Design the hollow link between elbow and wrist of a picking robot's arm, two a year. The origin is where the elbow's axis meets its plane of rotation; x runs to the wrist. The elbow actuator enters along its own axis: an 80 mm shell with six radial M4 threads, evenly spaced, 7.8 mm from the plane, and about 45 mm deep with its plugs. The roll actuator enters from the other end, its axis along x but 6.4 mm off the elbow's plane, on the side that the elbow actuator reaches into, and its plane at x = 208.4. Its shell is 61 mm, with six M3 threads 7 mm from the plane, three on each side 54° apart, and it reaches 42 mm back. Each shell has a collar that ends 2 mm from its plane, and the link's end seats on it. Thin sleeves, 90 and 70 mm outside and 1 mm thick, cover both joints and reach 13.75 and 11.75 mm to each side of their planes. A cable loop of 16 mm radius is stowed between them. The elbow can put 74 N m on the link, and the roll actuator's motor sheds its heat into it.

Two bores at right angles with a wide, curved room between them can't be milled from solid, so the link is sand-cast round a core in A356. Aluminium also spreads the motor's heat, which a plastic shell would keep in.

The skin starts as a 90 mm barrel round the elbow, narrows to a neck about 60 × 46 mm and opens again to 70 mm round the roll joint. The wall is 3.2 mm. At the neck, 74 N m gives about 74,000 × 30 / 188,000 = 12 MPa, so the section is there for stiffness and for the cable loop.

Only the ends need accuracy. They are bored to 80.04 and 61.04 mm, a sliding fit on the shells, and milled outside to 87.6 and 67.6 mm, so the sleeves lie flush with the skin. Six countersunk holes at each end keep the screw heads under the sleeves.

The model, in FreeCAD:

```python
"""Forearm."""

import math
import FreeCAD as App
import Part
from FreeCAD import Vector

CLEAR = {2: 2.4, 2.5: 2.9, 3: 3.4, 4: 4.5, 5: 5.5, 6: 6.6, 8: 9, 10: 10.5}
SUNK_HEAD = 2.24  # ISO 10642, times the diameter
X, Y, Z = Vector(1, 0, 0), Vector(0, 1, 0), Vector(0, 0, 1)
FORE_L = 208.4
FORE_OFF = 6.4
LINK_WALL = 3.2
LINK_PLAY = 0.04  # of a link's bored end on an actuator's shell
SLEEVE_T = 1
COLLAR_H = 2


class BIG:
    skin = 90
    half = 14
    spigot = 80
    link_m = 4
    link_z = 7.8
    link_step = 60


class SMALL:
    skin = 70
    half = 12
    spigot = 61
    link_m = 3
    link_z = 7
    link_step = 54


for j in (BIG, SMALL):
    j.band = j.skin - 2 * SLEEVE_T - 0.4  # a link's end, under the sleeve


def barrel(j, depth, crotch, neck):
    """Rows that fan round the inside corner of a link, from its mouth at a joint to the start of its neck."""
    r, s = j.skin / 2, j.half
    return [(r, s, -r, s, r, 2), (r, s + 0.2 * crotch, -r, s + 0.3 * (depth - s), r, 2), (r + 0.1 * crotch, s + 0.5 * crotch, -r, s + 0.8 * (depth - s), r, 2.05),
            (r + 0.3 * crotch, s + 0.75 * crotch, -0.6 * r, depth, r, 2.3), (r + 0.6 * crotch, s + 0.95 * crotch, 0.3 * r, depth, (r + neck) / 2, 2.5),
            (r + 1.3 * crotch, s + crotch, r + 0.6 * crotch, depth, neck, 2.5)]


def mouth(j, x, y):
    return (x, y - j.skin / 2, x, y + j.skin / 2, j.skin / 2, 2)


FORE_ROWS = barrel(BIG, 57, 5, 37) + [(72, 17, 72, 57, 32, 2.4), (100, 9, 100, 55, 30, 2.3), (130, -10, 130, 50, 32, 2.15), mouth(SMALL, 158, FORE_OFF),
                                      mouth(SMALL, 182, FORE_OFF), mouth(SMALL, FORE_L - SMALL.half, FORE_OFF)]
FORE_ENDS = [(BIG, Vector(0, 0, 0), Y), (SMALL, Vector(FORE_L, FORE_OFF, 0), -X)]


def polar(r, degrees):
    return Vector(r * math.cos(math.radians(degrees)), r * math.sin(math.radians(degrees)), 0)


def seat(at, normal, x):
    """A place on a face, its z pointing out of the material."""
    return App.Placement(at, App.Rotation(x, normal.cross(x), normal, "ZXY"))


def radial(d, z, count, start=0):
    return [seat(polar(d / 2, a) + Z * z, polar(1, a), Z) for a in (start + 360 * k / count for k in range(count))]


def sunk_hole(d, depth):
    """A countersunk clearance hole below the origin."""
    r, head, top = CLEAR[d] / 2, SUNK_HEAD * d / 2, 0.8
    neck = r - head
    shank = Part.makeCylinder(r, depth + neck, Vector(0, 0, -depth))
    sink = Part.makeCone(r, head + top, top - neck, Vector(0, 0, neck))
    return shank.fuse(sink)


def link_seats(j, d, side):
    """Three on each side, link_step degrees apart."""
    return [at for k in (-1, 0, 1) for at in radial(d, side * j.link_z, 2, k * j.link_step)]


def smoothed(rows):
    """Cuts the corners between rows."""
    return [rows[0], *[tuple(a + (b - a) * f for a, b in zip(p, q)) for p, q in zip(rows, rows[1:]) for f in (0.25, 0.75)], rows[-1]]


def inset(rows, wall):
    """The rows of the room inside a skin."""
    out = []
    for k, row in enumerate(rows):
        a, b, ends = rows[max(k - 1, 0)], rows[min(k + 1, len(rows) - 1)], []
        for i, side in ((0, 1), (2, -1)):
            run = Vector(b[i] - a[i], b[i + 1] - a[i + 1], 0) if 0 < k < len(rows) - 1 else Vector(row[3] - row[1], row[0] - row[2], 0)
            run.normalize()
            run = run * (side * wall)
            ends += [row[i] - run.y, row[i + 1] + run.x]
        out.append((*ends, row[4] - wall, row[5]))
    return out


def spline(points, start, end):
    """A cubic through five points at parameters 0 to 4, with its derivatives at both ends."""
    p0, p1, p2, p3, p4 = points
    first, last = p0 + start * (1 / 3), p4 - end * (1 / 3)
    a, c = p1 - first * 0.25, p3 - last * 0.25
    middle = p2 * 1.75 - (a + c) * 0.5
    poles = [p0, first, (a * 12 - middle * 2) * (1 / 7), middle, (c * 12 - middle * 2) * (1 / 7), last, p4]
    curve = Part.BSplineCurve()
    curve.buildFromPolesMultsKnots(poles, [4, 1, 1, 1, 4], [0, 1, 2, 3, 4], False, 3)
    return curve.toShape()


def oval(x0, y0, x1, y1, half, fullness):
    """An upright section from (x0, y0) to (x1, y1); a fullness of 2 is an ellipse."""
    mid, reach, up = Vector(x0 + x1, y0 + y1, 0) * 0.5, Vector(x0 - x1, y0 - y1, 0) * 0.5, Z * half
    turns = [polar(1, 22.5 * k) for k in range(17)]
    points = [mid + (reach * t.x + up * t.y) * (abs(t.x) ** fullness + abs(t.y) ** fullness) ** (-1 / fullness) for t in turns]
    ways = [way * (math.pi / 8) for way in (up, -reach, -up, reach, up)]
    return Part.Wire([spline(points[4 * k:4 * k + 5], ways[k], ways[k + 1]) for k in range(4)])


def flow(rows, wall=0):
    rows = smoothed(rows)
    return Part.makeLoft([oval(*row) for row in (inset(rows, wall) if wall else rows)], True, False, False, 8)


def end_seat(at, way):
    """A link's end, with z into the link."""
    return seat(at, way, Z)


def link_holes(ends):
    holes = []
    for j, at, way in ends:
        tool = sunk_hole(j.link_m, (j.band - j.spigot) / 2 + 0.4)
        holes += [tool.transformed((end_seat(at, way) * place).toMatrix()) for place in link_seats(j, j.band - 0.6, 1)]
    return holes


rows = FORE_ROWS
ends = FORE_ENDS

forearm = flow(rows).cut(flow(rows, LINK_WALL))
for j, at, way in ends:
    bore = (j.spigot + LINK_PLAY) / 2
    height = j.half + 2 - COLLAR_H
    band = Part.makeCylinder(j.band / 2, height, Vector(0, 0, COLLAR_H))
    band = band.cut(Part.makeCylinder(bore, height, Vector(0, 0, COLLAR_H)))
    turn = App.Placement(Vector(0, 0, 0), App.Rotation(Z, 30))
    forearm = forearm.fuse(band.transformed((end_seat(at, way) * turn).toMatrix())).removeSplitter()

result = forearm.cut(link_holes(ends))
Part.show(result)
```
